- The frame-side half of a hinge in a drone's arm. Open, a sleeve locks it; folded, the outer arm hangs on its pin.
- Datum: hinge plane on the arm's axis. Distances run inward, toward the frame.
- Arm tube: 30 mm outside, ends at 18, with a 1 mm liner flange before it. It has 3.2 mm side holes at 75.
- Liner for the cables: D-shaped, 27.2 mm across, flat on the pin's side. From 17 to 14 the flat is 6.3 mm from the axis, with corners of 4.3 mm radius; from 14 to 0.5 it is 2.3 mm from the axis, clear of the outer half's lug as that turns.
- Pin: 5 m6 × 20, vertical, in the hinge plane, 11.5 mm to the side; it must stay fixed here.
- Outer half: one lug 11 mm wide, starting 6.5 mm from the axis. It turns 123.5° and must then stop.
- Lock sleeve: 38 mm bore, seats at 17.5; behind that its bore is 33.7. It slides back until its tail is at 71.5.
- A frame clamp begins at 82.5.
- Loads: 196 N upward, 441 mm outboard, when locked; 7 N·m from the arm's weight while folding.
- Grit and spray. 200 a year.

Most surfaces are round and must share one axis, so the fork is turned from 7075-T6, then milled at the lugs, and anodised.

A 37.95 mm pilot fits the sleeve's bore with 0.05 mm of play and ends in the shoulder that the sleeve seats on. Behind it a 33.5 mm skirt lets the sleeve slide back. The skirt's 30.1 mm socket leaves a bond gap round the tube and runs to 79 mm, short of the clamp. One M3 thread at 75 pins the tube; the screw's head also stops the sleeve.

Just before the tube begins, the skirt is alone: 196 N × 459 mm = 90 N·m, over 1,285 mm³, gives 70 MPa.

Two lugs, 11.1 mm apart and 5.45 thick, hold the pin in a 4.98 mm press-fit hole. While folding, 7 N·m over their 16.5 mm spacing puts about 420 N on each, so ears beside them brace their roots.

The stop face is cut back by 14 mm: 7.5 mm from pin to rim × tan 61.75°. Both halves then meet at 123.5°.

CAD program (build123d, mm):

```python
"""Fold fork. The hinge plane is z = 0, and inward, toward the frame, is -z. The pin, vertical in the drone, lies along x, on the +y side of the arm's axis."""

import math
from functools import cache
from build123d import *

LEAD_IN, EDGE = 0.5, 0.3
TUBE_D = 30
BOND = 0.1
FOLD_D = 38
PILOT_PLAY = 0.05
FOLD_FLOOR = 17
FORK_LENGTH = 79
PILOT_D = FOLD_D - PILOT_PLAY  # the sleeve's bore splints both halves
FOLD_SKIRT = 33.5
FORK_SHOULDER = 17.5
FORK_SCREWS = (75,)
FORK_HOLE = 4.98
PIN_OFFSET = 11.5
FOLD_ANGLE = 123.5
FOLD_STEP = round((FOLD_D / 2 - PIN_OFFSET) * math.tan(math.radians(FOLD_ANGLE / 2)), 1)
STEP_Y = 2.5
LUG_Y = 6.5
EAR_Y = 9
LUG_REACH = 5.5
FORK_WIDTH = 22
FORK_GAP = 11.1
FOLD_BORE = 27.6
BORE_CORNER = 4.5
LUG_CORNER = 2.2


def half_section(points):
    """The face that is revolved about z, from (diameter, z) pairs."""
    with BuildSketch(Plane.XZ) as face:
        with BuildLine():
            Polyline(*[(d / 2, z) for d, z in points], close=True)
        make_face()
    return face.sketch


def facing(point, way):
    """A place whose z points along way."""
    return Plane(origin=point, z_dir=way).location


def fold_socket(length):
    return [(TUBE_D + BOND + 2 * LEAD_IN, -length), (TUBE_D + BOND, LEAD_IN - length), (TUBE_D + BOND, -FOLD_FLOOR)]


def flatted_disc(d, flat, corner):
    with BuildSketch() as disc:
        Circle(d / 2)
        with Locations((0, flat)):
            Rectangle(d, d, align=(Align.CENTER, Align.MIN), mode=Mode.SUBTRACT)
        fillet([v for v in disc.vertices() if abs(v.Y - flat) < 0.01], corner)
    return disc.sketch


def cable_way(inset=0.0):
    return flatted_disc(FOLD_BORE - 2 * inset, LUG_Y - inset, BORE_CORNER - inset)


FORK_OUTSIDE = [(PILOT_D, LUG_REACH), (PILOT_D, EDGE - FORK_SHOULDER), (PILOT_D - 2 * EDGE, -FORK_SHOULDER), (FOLD_SKIRT, -FORK_SHOULDER), (FOLD_SKIRT, 1 - FORK_LENGTH), (FOLD_SKIRT - 1, -FORK_LENGTH)]
FORK_LUGS = [(-FORK_WIDTH / 2, -FORK_GAP / 2), (FORK_GAP / 2, FORK_WIDTH / 2)]
FORK_ROOM = FORK_GAP


def lug_plan(lugs):
    with BuildSketch() as plan:
        for x0, x1 in lugs:
            with Locations((x0, LUG_Y)):
                Rectangle(x1 - x0, FOLD_D / 2, align=Align.MIN)
    return plan.sketch


def swing_room(lugs, room):
    """What is cut down beside the lugs. The stop face runs on past the fork's lugs as two ears, which brace them from root to pin."""
    with BuildSketch() as plan:
        for y, width in ((EAR_Y, 1.5 * FOLD_D), (STEP_Y, room)):
            with Locations((0, y)):
                Rectangle(width, FOLD_D * 2 / 3 - y, align=(Align.CENTER, Align.MIN))
        add(lug_plan(lugs), mode=Mode.SUBTRACT)
        braces = [v for v in plan.vertices() if abs(v.Y - EAR_Y) < 0.01 and abs(abs(v.X) - lugs[-1][1]) < 0.01]
        if braces:
            fillet(braces, LUG_CORNER)
    return plan.sketch


def fold_half(outside, length, lugs, room, pin_hole, screws):
    with BuildPart() as half:
        revolve(half_section([*outside, *fold_socket(length), (0, -FOLD_FLOOR), (0, LUG_REACH)]), Axis.Z)
        with BuildSketch():  # the stop face
            Circle(FOLD_D)
            add(lug_plan(lugs), mode=Mode.SUBTRACT)
        extrude(amount=LUG_REACH, mode=Mode.SUBTRACT)
        extrude(cable_way(), FOLD_FLOOR, dir=(0, 0, -1), mode=Mode.SUBTRACT)
        extrude(swing_room(lugs, room), FOLD_STEP, dir=(0, 0, -1), mode=Mode.SUBTRACT)
        with Locations(facing((0, PIN_OFFSET, 0), (1, 0, 0))):
            Hole(pin_hole / 2)
        with Locations(*[facing((0, FOLD_D / 2, -z), (0, 1, 0)) for z in screws]):
            Hole(1.5, FOLD_D / 2)
    return half.part


@cache
def make_fold_fork():
    """The sleeve slides back on its skirt as far as the screw, which also pins the bonded tube."""
    return fold_half(FORK_OUTSIDE, FORK_LENGTH, FORK_LUGS, FORK_ROOM, FORK_HOLE, FORK_SCREWS)


result = make_fold_fork()
```
